A welding wire conduit is joined to its feeder through the case's front, and the union nut for this joint is wanted, 400 a year, to be tightened from outside. Taking the front's outer face as zero, the feeder's fitting ends 4 mm inside with 10 mm of M10 x 1 thread; on its end lies the conduit's ferrule, with a rim 8.8 mm across and 2 mm thick and a 7.9 mm body that reaches 8 mm outside, followed by the 7 mm jacket. A rubber grommet with a 13 mm bore lines the hole from 3.5 mm inside to 3 mm outside and must keep the joint off the earthed case, while the wire's push pulls on the conduit with up to 245 N.

The thread sits inside the case and the spanner works outside, so the nut is long: 30 mm, with a 12.8 mm barrel that passes the 13 mm grommet. Its hexagon, 14 mm across flats, starts 4 mm in front of the case and so stays 1 mm clear of the grommet's face.

Inside, a mouth 2 mm deep and 10.2 mm wide is followed by 8 mm of M10 x 1 thread, by a 10.2 mm pocket for the ferrule's rim, and then by an 8 mm bore for its body. The shoulder between pocket and bore is to clamp the rim on the fitting. It bears on a ring from 8.0 to 8.8 mm, so the pull gives 245/10.6 mm² = 23 MPa, which brass takes easily. The barrel's wall over the thread is 1.4 mm.

Mouth and pocket are wider than the thread so that the nut can be relied on to clamp. With 10 mm of thread and a 9 mm pocket, the nut's thread would already cover all 10 mm of the fitting's when the shoulder just touches the rim, so a rim 0.1 mm too thin or a thread that runs out early could leave the ferrule loose. At 10.2 mm, the 2 mm deep mouth and the 2 mm deep pocket both pass over the fitting's thread, and the nut can go on until the rim is tight: its hexagon has 1 mm to go before it meets the grommet. That leaves 8 mm of thread, and a wall of 1.3 mm at both places.

It is turned, drilled and tapped from brass hexagon bar, which supplies the flats, and then nickel-plated. The pocket is wider than the thread's core, so a recessing tool cuts it before a bottoming tap cuts the thread.

The model, in build123d:

```python
"""Conduit nut. z points out of the case, from the middle of the feed unit; the front's outer face lies at z = 98."""

from math import cos, pi, sin, sqrt
from build123d import *

CUT = Mode.SUBTRACT
FEED_Y = 98
OUTLET_END = 94
OUTLET_THREAD = 10
CONDUIT_NUT_HEX = (FEED_Y + 4, FEED_Y + 16)  # outside the case
FERRULE_RIM = (8.8, 2)
FERRULE = (7.9, 12)
NUT_RELIEF = (10.2, 2)  # passes over the fitting's thread, at the nut's mouth and round the rim: across, and the mouth's depth


def outline(points, plane=Plane.XY, corner=0):
    """The sketch of a polygon. Its corners are rounded alike, or by a point's third number."""
    with BuildSketch(plane) as sketch:
        Polygon(*[p[:2] for p in points], align=None)
        for x, y, radius in [(*p, corner)[:3] for p in points]:
            if radius:
                fillet(sketch.vertices().sort_by_distance((x, y, 0))[0], radius)
    return sketch.sketch


def slab(points, z0, z1, mode=Mode.ADD, plane=Plane.XY, corner=0):
    """An outline on the plane, extruded from z0 to z1."""
    extrude(outline(points, plane.offset(z0), corner), z1 - z0, dir=plane.z_dir, mode=mode)


def turned(profile, mode=Mode.ADD, plane=Plane.XY):
    """A profile of (radius, z), revolved about the plane's z."""
    revolve(outline(profile, Plane(plane.origin, plane.x_dir, -plane.y_dir)), Axis(plane.origin, plane.z_dir), mode=mode)


def hexagon(flats, z0, z1, mode=Mode.ADD):
    slab([(flats / sqrt(3) * cos(k * pi / 3), flats / sqrt(3) * sin(k * pi / 3)) for k in range(6)], z0, z1, mode)


def conduit_nut(start, seat, hex_from, end, flats):
    """An M10 x 1 union nut that clamps the rim of the conduit's ferrule on the seat. Its thread is relieved at both ends, so that it can be tightened."""
    rim, bore = seat + FERRULE_RIM[1], FERRULE[0] / 2 + 0.05
    clear, thread = NUT_RELIEF[0] / 2, start + NUT_RELIEF[1]
    hexagon(flats, hex_from, end - 2)
    turned([(0, start), (6.4, start), (6.4, end - 1), (5.4, end), (0, end)])
    turned([(0, start), (clear, start), (clear, thread), (5, thread), (5, seat), (clear, seat), (clear, rim), (bore, rim), (bore, end), (0, end)], CUT)


with BuildPart() as nut:
    conduit_nut(OUTLET_END - OUTLET_THREAD, OUTLET_END, *CONDUIT_NUT_HEX, 14)

result = nut.part
```
